A driverless carrier shows its direction with a light bar low on its left front. The bar needs a housing that stands on a base plate in front of the chassis.

Datum: the chassis face, the base plate's top, and the lamp's centre, 76 mm above that plate.

- Lamp: lens 176 × 22 mm; flange 182 mm long, from 30 mm below centre to 14 above; 12 mm deep behind its mounting face. The flange is 3 mm thick, and the lens stands 6.6 mm out in front of that face. Two M4 fixings at ±70 mm, 22 mm below centre. It goes in from behind.
- Its lead comes through the chassis face behind the lamp.
- The base plate reaches 58 mm out from the chassis, and at least 178 mm to either side of the lamp's centre. It is stainless too; the housing is TIG-welded to it, and the lamp fitted, before the plate is screwed to the chassis.
- Toward the vehicle's outer side, a scanner shield begins about 135 mm from the lamp's centre.
- Feet and scrap may knock it; wet chips.
- 10 a year.

The lamp goes in from behind, so the housing is a folded shell with an open back: a top, an upright front, a face that slopes back under it to the base plate, and one cheek at the inner end. It is 1.9 mm stainless 304, laser-cut and folded, which needs no paint where feet and scrap knock it.

The front stands 53 mm out from the chassis, inside the plate's edge, and runs from 40 to 102 mm height, enough for the lamp's 44 mm flange. At the top, the length is 152 mm inward of the lamp's centre and 130 outward, which stays almost 5 mm off the scanner shield. The back edge of the top ends 0.5 mm short of the chassis.

The lens window has 0.3 mm of room all round. Two clinch studs below it hold the lamp, so no screw head shows. They must be hardened stainless ones made for stainless sheet, since ordinary studs do not bite into 304.

A 5 mm packing frame between the lamp's flange and the sheet sets the lens 0.3 mm behind the front. Without it, the lens would stand 6.6 − 1.9 = 4.7 mm proud, where feet and scrap strike it first. The frame is cut from polyethylene sheet, with the same window and two holes for the studs; it reaches 4 mm past the flange at the top and at both ends, which makes its rim 6.7 mm wide there. The studs are M4 × 16 (sheet 1.9 + packing 5 + flange 3 + lock nut 5 = 14.9 mm). The sloping face has a slot of 176 × 16 mm, and the cheek leans away from the lamp toward its foot, which stands 174 mm from the lamp's centre, at least 4 mm inside the plate's end.

The front and the sloping face follow the cheek, to 163 mm from the lamp's centre at the front's foot and 172 mm at the plate, and are TIG-welded to it. If both ended square at 148 mm, they would leave an open corner, 15 mm wide at the front's foot and 24 mm at the plate, where scrap can catch on bare edges. The cheek's front edge meets the front sheet all the way down, since a gap of 3 mm along it would be too wide to weld in 1.9 mm sheet. Only where the two bends meet at the top does a hole remain, under 3 mm wide and 4 mm high; it is filled with rod over a copper backing and dressed. Below the front's foot, the cheek runs on down to the plate and props the front when someone treads on it; its free edge there is rounded.

CAD program (build123d, mm):

```python
"""Light housing left, drawn as the right one and mirrored.

It lies in the vehicle's coordinates: X runs rearward from the front panel, Y to the right from the middle, Z up from the floor.
The base plate's top is at Z = 35. The point of the chassis face behind the lamp's centre is (88.9, -823.6, 111); that face is
turned 16.4 degrees from the front panel, and lies RECESS behind the slanted front from which insets are measured.
"""

from math import atan2, cos, degrees, sin, tan
from build123d import *

COVER_T = 1.9
SEAM = 0.1  # root gap between folded sheets
HALF_WIDTH = 1045
UNDERSIDE = 35
FRONT_HALF, CORNER_X = 610, 128  # the front slants back from Y = 610 to X = 128 at the vehicle's side
RECESS = 25
LENS, LAMP_STUDS = (176, 22), [(-70, -22), (70, -22)]
HOUSING_ALONG, HOUSING_PROUD, HOUSING_Z = (78, 360), 28, (75, 137)
FOOT_LAMP_ALONG, FOOT_LAMP_Z = 230, 111
SIDES = (-1, 1)
UP = (0, 0, 1)
DOWN = (0, 0, -1)


def at(x, y, z, way=UP, x_dir=None):
    """A place whose Z points along way."""
    return Location(Plane((x, y, z), x_dir or ((0, 1, 0) if abs(way[0]) > 0.7 else (1, 0, 0) if way[0] == 0 else None), way))


def on_each(bases, places):
    return [base * place for base in bases for place in places]


def slant(along, inset, z, side=1):
    """A point on the slanted front, measured along it from the front panel's edge."""
    return along * sin(CUT_BACK) + inset * cos(CUT_BACK), side * (FRONT_HALF + along * cos(CUT_BACK) - inset * sin(CUT_BACK)), z


def on_slant(along, inset, z, side=1):
    """A place on the slanted front: Z out, Y up."""
    return at(*slant(along, inset, z, side), (-cos(CUT_BACK), side * sin(CUT_BACK), 0), (-side * sin(CUT_BACK), -cos(CUT_BACK), 0))


CUT_BACK = atan2(CORNER_X, HALF_WIDTH - FRONT_HALF)
FOOT_LAMPS = [on_slant(FOOT_LAMP_ALONG, COVER_T - HOUSING_PROUD, FOOT_LAMP_Z, s) for s in SIDES]
STUD_D = 4
HOUSING_STUDS = on_each(FOOT_LAMPS, [at(x, y, COVER_T, DOWN) for x, y in LAMP_STUDS])  # M4 x 16; a 5 mm packing frame lies behind the sheet


def holes(places, d, depth=60):
    with Locations(*places):
        Hole(d / 2, depth)


def edges_of(loop):
    return list(zip(loop, loop[1:] + loop[:1]))


def normal_of(loop):
    return sum((a.cross(b) for a, b in edges_of(loop)), Vector()).normalized()


def common_edge(a, b, loop):
    """The edge of loop that runs along a-b, if there is one."""
    way = (b - a).normalized()
    for c, d in edges_of(loop):
        low, high = sorted(((c - a).dot(way), (d - a).dot(way)))
        if max((c - a).cross(way).length, (d - a).cross(way).length) < 1e-3 and min(high, (b - a).length) - max(low, 0) > 1:
            return c, d


def folded(t, facets, inside, meets=(), r=None):
    """Sheet of thickness t whose outer faces are the facets, with the metal toward the point inside.

    Each facet is bent, at inner radius r, from the first earlier one that shares an edge with it.
    At other shared edges, also those of the facets in meets, the sheet stops short for a corner seam.
    """
    r = r or t
    loops = [[Vector(point) for point in facet] for facet in (*facets, *meets)]
    loops = [loop if normal_of(loop).dot(loop[0] - Vector(inside)) > 0 else loop[::-1] for loop in loops]
    parent = {k: next(j for j in range(k) if any(common_edge(a, b, loops[j]) for a, b in edges_of(loops[k]))) for k in range(1, len(facets))}
    solids, hinges = [], {}
    for k, loop in enumerate(loops[: len(facets)]):
        normal, lines, bent = normal_of(loop), [], {}
        for a, b in edges_of(loop):
            inward, back = normal.cross((b - a).normalized()), 0
            for j, other in enumerate(loops):
                if j != k and (edge := common_edge(a, b, other)):
                    onward = normal_of(other).cross((edge[1] - edge[0]).normalized())
                    turn = atan2(-onward.dot(normal), -onward.dot(inward))
                    if parent.get(k) == j or parent.get(j) == k:
                        back, bent[j] = (r + t * (turn > 0)) * tan(abs(turn) / 2), (len(lines), turn)
                        break
                    back = t * max(tan(turn / 2), 0) + SEAM / 2
            lines.append((a + inward * back, (b - a).normalized(), inward))
        corners = [p + way * ((q - p).dot(inward) / way.dot(inward)) for (p, way, _), (q, _, inward) in zip(lines[-1:] + lines, lines)]
        solids.append(Solid.extrude(Face(Wire.make_polygon(corners)), -normal * t))
        hinges |= {(k, j): (*edges_of(corners)[i], normal, turn) for j, (i, turn) in bent.items()}
    for k, j in parent.items():
        (a, b, normal, turn), (c, d, _, _) = hinges[j, k], hinges[k, j]
        way = (b - a).normalized()
        low, high = sorted(((c - a).dot(way), (d - a).dot(way)))
        p, q = a + way * max(low, 0), a + way * min(high, (b - a).length)
        axis = Axis(p - normal * (r + t), way) if turn > 0 else Axis(p + normal * r, -way)
        solids.append(Solid.revolve(Face(Wire.make_polygon([p, q, q - normal * t, p - normal * t])), degrees(abs(turn)), axis))
    return solids[0].fuse(*solids[1:], tol=1e-4).clean()


def lens_slots(places):
    with Locations(*places):
        Box(LENS[0] + 0.6, LENS[1] + 0.6, 16, mode=Mode.SUBTRACT)


def make_light_housing_right():
    (u0, u1), (z0, z1), front, back = HOUSING_ALONG, HOUSING_Z, -HOUSING_PROUD, RECESS - 0.5
    end = lambda z: u0 - 22 * (z1 - z) / (z1 - UNDERSIDE - 0.1)  # where the leaning cheek stands at height z
    strip = lambda a, b: [slant(end(a[1]), *a), slant(u1, *a), slant(u1, *b), slant(end(b[1]), *b)]
    cheek = [slant(u0, front, z1), slant(u0, back, z1), slant(u0 - 22, back, UNDERSIDE + 0.1), slant(u0 - 22, front, UNDERSIDE + 0.1)]
    facets = [strip((front, z1), (back, z1)), strip((front, z1), (front, z0)), strip((front, z0), (back - 6, UNDERSIDE + 0.1)), cheek]
    joint = [*facets[2][::3], slant(u0, back, z1)]  # a part of the cheek, at whose edge the sloping face stops short
    with BuildPart() as housing:
        add(folded(COVER_T, facets, slant(200, back, 100), [joint]))
        lens_slots(FOOT_LAMPS[1:])
        holes(HOUSING_STUDS, STUD_D, 4)
        undercut = on_slant(FOOT_LAMP_ALONG, (front + back - 6) / 2, (z0 + UNDERSIDE) / 2) * Rot(X=degrees(atan2(back - 6 - front, z0 - UNDERSIDE - 0.1)))
        with BuildSketch(Plane(undercut)):
            SlotOverall(LENS[0], 16)
        extrude(amount=4, both=True, mode=Mode.SUBTRACT)
    return housing.part


part = make_light_housing_right()

with BuildPart() as left:
    mirror(part, about=Plane.XZ)

result = left.part
```
